Two booms under a drone's wing each carry a lift motor at either end. We need the right-hand half of the streamlined casing; a left half closes it. Datum: the middle between the motors, x aft, heights from the motors' mounting faces.

The motors hang at x ±427. They are 56 across and 30 deep, lean 4.4° sideways, and need cooling air. Their mounts are up to 63 across. Four M3 screws on a 25 mm circle hold each motor and are driven from above.

An 18 mm carbon tube runs inward from each motor, 6 below the face at the motor's axis and rising 3.3° toward the middle. The tubes carry the loads and end in a block 22.5 wide, from x -130 to 182. The wing's curved underside sits on top from x -65 to 188, about 26 up at its spar.

Sun and rain, 300 a year.

As the tubes carry the motors, the casing only has to be smooth, light and closed. It is ASA sheet with a 1.05 mm wall, formed in a hollow tool, then drilled, routed and painted. The seam runs upright along the boom's middle, where it is tallest, so each half lifts straight out.

The half is 998 mm long. A closed boom is 72 mm wide at the pods, which clears the 63 mm mounts, and about 25 along the tubes and the block.

Routing gives the rest. A round cut under each pod leaves the lower 14 mm or so of the motor in the open air. The top edge is cut to the wing's underside, so the boom sits close against it. Four 7.5 mm holes over the motor screws on this side let their heads and a key through. Both ends are alike, and the same half serves both booms.

The model, in CadQuery:

```python
"""Right boom half. The middle between the motors lies at x 530 here, and their mounting faces at z 204."""

import math
import cadquery as cq

SEAM = 0.09  # half of the bond line between two half shells
BELLY_DRAFT = 0.025  # a flat belly rises this much from the seam, so that it leaves its mould
WING_PANEL = dict(root=(80, -114, 186), tip=(1140, -3, 145), thickness=0.13, camber=0.035, edge=0.8)
DIHEDRAL = 1.4
INCIDENCE = 1.1
WING_X, WING_Z = 545, 228.5
PITCH = cq.Location((0, 0, 0), (0, 1, 0), INCIDENCE)
BOOM_Y, FRONT_ROTOR_X, REAR_ROTOR_X = 405, 103, 957
BOOM_MIDDLE = (FRONT_ROTOR_X + REAR_ROTOR_X) / 2
BOOM_TOP = WING_Z + BOOM_Y * math.sin(math.radians(DIHEDRAL))
WING_TO_BOOM = cq.Location((WING_X, -BOOM_Y, BOOM_TOP))
BOOM_ARM = [(31, 1.5, 187.5, 190.5, 189, 2, 2), (32, 4, 186, 192.5, 189, 2, 2), (35, 8.5, 183.5, 195.5, 189.5, 2, 2), (48, 19, 179.5, 202, 191, 2, 2),
            (72, 30, 177, 209.5, 193, 2, 2), (103, 36, 176.5, 215, 196, 2, 2), (135, 31.5, 180.5, 216.5, 198.5, 2, 2), (165, 21, 187, 215.5, 201, 2, 2),
            (195, 14.5, 190.5, 216, 203.5, 2, 2), (240, 12.8, 193.5, 218.5, 206, 2, 2), (300, 12.7, 196.7, 221.8, 209.3, 2, 2)]
BOOM_SADDLE = [(420, 12.5, 203, 228.5, 216, 2, 2), (445, 12.5, 203.5, 232, 217, 2.3, 2), (462, 12.5, 203.5, 240, 217, 2.8, 2), (485, 12.5, 203.5, 248, 217, 3.5, 2),
               (590, 12.5, 203.5, 250, 217, 4, 2), (640, 12.5, 202.5, 249, 216, 4, 2), (695, 12.5, 200, 244, 213, 3.5, 2), (718, 12.5, 199, 234, 212, 2.7, 2), (738, 12.5, 198, 225.5, 211, 2.2, 2)]
BOOM_ROWS = BOOM_ARM + BOOM_SADDLE + [(2 * BOOM_MIDDLE - x, *rest) for x, *rest in BOOM_ARM[::-1]]
BOOM_KNOTS, BOOM_STRAIGHTS = (31, 240, 420, 485, 590, 640, 760, 820, 1029), (240, 485, 590, 760)  # where its stretches start, and the straight ones
BOOM_WALL = 1.05
POD_OPENING = ((69, 177), (103, 188), (137, 180.5))  # its edge, seen from the side
MOTOR_Z = 204
MOTOR_CIRCLE = 25


def blend(rows, x):
    """The sizes at x, on smooth curves through the rows that never overshoot them."""
    k = max(0, min(len(rows) - 2, sum(row[0] <= x for row in rows) - 1))
    step = lambda i: rows[i + 1][0] - rows[i][0]
    rate = lambda i, c: (rows[i + 1][c] - rows[i][c]) / step(i)

    def slope(i, c):
        if i in (0, len(rows) - 1):
            return rate(min(i, len(rows) - 2), c)
        a, b = rate(i - 1, c), rate(i, c)
        mean = (a * step(i) + b * step(i - 1)) / (step(i - 1) + step(i))
        return math.copysign(min(abs(mean), 3 * abs(a), 3 * abs(b)), a) if a * b > 0 else 0

    t, h = (x - rows[k][0]) / step(k), step(k)
    return [(1 + 2 * t) * (1 - t) ** 2 * rows[k][c] + t * (1 - t) ** 2 * h * slope(k, c) + t * t * (3 - 2 * t) * rows[k + 1][c] + t * t * (t - 1) * h * slope(k + 1, c)
            for c in range(1, len(rows[0]))]


def stations(a, b, count):
    """Places from a to b that lie closer toward both ends."""
    return [a + (b - a) * (0.2 * k / (count - 1) + 0.4 * (1 - math.cos(math.pi * k / (count - 1)))) for k in range(count)]


def sunk(surface, station, t, depth, axis):
    """The point of surface(station, t) moved within its station's plane until it lies depth under the surface."""
    point = surface(station, t)
    if not depth:
        return point
    along = surface(station + 0.05, t) - surface(station - 0.05, t)
    across = surface(station, min(t + 1e-4, 1)) - surface(station, max(t - 1e-4, 0))
    inward = along.cross(across).normalized()
    inward = inward - axis * inward.dot(axis)
    return point + inward * (depth / inward.dot(inward))


def hull_point(rows, x, t, depth=0):
    """On the right half of a body through rows; t runs from 0 at the keel to 1 at the crown."""

    def surface(x, t):
        half, keel, crown, mid, above, below = blend(rows, x)
        c, s = math.sin(math.pi * t), abs(math.cos(math.pi * t))
        n = above if t > 0.5 else below
        k = (c**n + s**n) ** (-1 / n)
        y = (half - SEAM) * c * k
        high = crown - mid if t > 0.5 else keel - mid + BELLY_DRAFT * y * min(n - 2, 1)
        return cq.Vector(x, SEAM + y, mid + high * s * k)

    point = sunk(surface, x, t, depth, cq.Vector(1, 0, 0))
    return cq.Vector(x, 0 if depth else SEAM, point.z) if t in (0, 1) else point


def hull_line(rows, x, depth=0, count=20):
    return [hull_point(rows, x, k / count, depth) for k in range(count + 1)]


def half_section(points, past):
    """A half outline closed along the seam, or past it with draft."""
    a, b = points[0], points[-1]
    out = (b - a).normalized() * (0.06 * past)
    corners = [b + out - cq.Vector(0, past, 0), a - out - cq.Vector(0, past, 0)] if past else []
    run = [b, *corners, a]
    curve = cq.Edge.makeSpline(points, parameters=list(range(len(points))))
    return cq.Wire.assembleEdges([curve, *(cq.Edge.makeLine(p, q) for p, q in zip(run, run[1:]))])


def lofted(runs):
    """One solid from runs of sections, each of which starts with the last section of the run before."""
    faces = []
    for run in runs:
        stretch = cq.Solid.makeLoft(run, len(run) == 2)
        faces += [face for face in stretch.Faces() if face.BoundingBox().xlen > 1]  # without its flat ends
    ends = [cq.Face.makeFromWires(runs[0][0]), cq.Face.makeFromWires(runs[-1][-1])]
    return cq.Solid.makeSolid(cq.Shell.makeShell(faces + ends)).fix()


def boom_runs(depth):
    """x of the sections of each stretch of the boom."""
    knots = [BOOM_KNOTS[0] + depth, *BOOM_KNOTS[1:-1], BOOM_KNOTS[-1] - depth]
    return [[a, b] if a in BOOM_STRAIGHTS else stations(a, b, 6 + round((b - a) / 10)) for a, b in zip(knots, knots[1:])]


def boom_stations(depth):
    return [x for run in boom_runs(depth) for x in run[:-1]] + [BOOM_KNOTS[-1] - depth]


def half_boom(past=0):
    return lofted([[half_section(hull_line(BOOM_ROWS, x, 0, 14), past) for x in run] for run in boom_runs(0)])


def half_boom_hollow():
    return cq.Solid.makeLoft([half_section(hull_line(BOOM_ROWS, x, BOOM_WALL, 14), 1) for x in boom_stations(BOOM_WALL)], True)


def naca(u):
    """Half thickness over thickness, and camber over its greatest value, at the share u of the chord."""
    return 5 * (0.2969 * u**0.5 - 0.126 * u - 0.3516 * u**2 + 0.2843 * u**3 - 0.1036 * u**4), (0.8 * u - u * u) / 0.16 if u < 0.4 else (0.2 + 0.8 * u - u * u) / 0.36


def edges_at(panel, y):
    """Leading and trailing edge at y."""
    root, tip = panel["root"], panel["tip"]
    share = (y - root[0]) / (tip[0] - root[0])
    return [a + (b - a) * share for a, b in zip(root[1:], tip[1:])]


def foil_point(panel, lead, trail, t, side, depth=0):
    """(x, z) on the upper (side 1) or lower (side -1) face of a section; t runs from its nose to its tail."""

    def at(t):
        half, camber = naca(t * t)
        return cq.Vector(lead + (trail - lead) * t * t, (trail - lead) * (panel["camber"] * camber + side * panel["thickness"] * half) + side * (panel["edge"] * t * t + SEAM))

    way = (at(min(t + 1e-4, 1)) - at(max(t - 1e-4, 0))).normalized() if t else cq.Vector(0, side)
    point = at(t) + cq.Vector(way.y, -way.x) * (side * depth)
    return point.x, point.y


def motor_screws(circle):
    return [(circle / 2 * math.cos(a), circle / 2 * math.sin(a)) for a in (math.radians(45 + 90 * k) for k in range(4))]


def wing_seat():
    """The space above the wing's lower side where it lies on the boom's saddle."""
    y = BOOM_Y - 13
    points = []
    for k in range(17):
        x, z = foil_point(WING_PANEL, *edges_at(WING_PANEL, y), k / 16, -1, -0.05)
        place = (WING_TO_BOOM * PITCH * cq.Location((x, BOOM_Y, z))).toTuple()[0]
        points.append((place[0], place[2]))
    (x0, z0), (x1, z1) = points[0], points[-1]
    return (
        cq.Workplane("XZ")
        .spline(points, parameters=list(range(len(points))))
        .lineTo(x1 + 40, z1)
        .lineTo(x1 + 40, z1 + 40)
        .lineTo(x0, z0 + 40)
        .close()
        .extrude(-150)
    )


def boom_shell_openings():
    openings = [wing_seat()]
    for flip in (lambda x: x, lambda x: 2 * BOOM_MIDDLE - x):
        a, b, c = (cq.Vector(flip(x), 0, z) for x, z in POD_OPENING)
        arc = cq.Edge.makeThreePointArc(a, b, c)
        center = arc.arcCenter()
        openings.append(cq.Workplane("XZ").moveTo(center.x, center.z).circle(arc.radius()).extrude(-150))
    return openings


POD_HOLES = [(x + dx, dy) for x in (FRONT_ROTOR_X, REAR_ROTOR_X) for dx, dy in motor_screws(MOTOR_CIRCLE) if dy > 0]  # over the motors' screws
POD_HOLE_D = 7.5


def make_right_boom_half():
    shell = cq.Workplane(obj=half_boom().clean()).cut(cq.Workplane(obj=half_boom_hollow()))
    for opening in boom_shell_openings():
        shell = shell.cut(opening)
    holes = cq.Workplane("XY", origin=(0, 0, MOTOR_Z)).pushPoints(POD_HOLES).circle(POD_HOLE_D / 2).extrude(230 - MOTOR_Z)
    return shell.cut(holes)


result = make_right_boom_half()
```
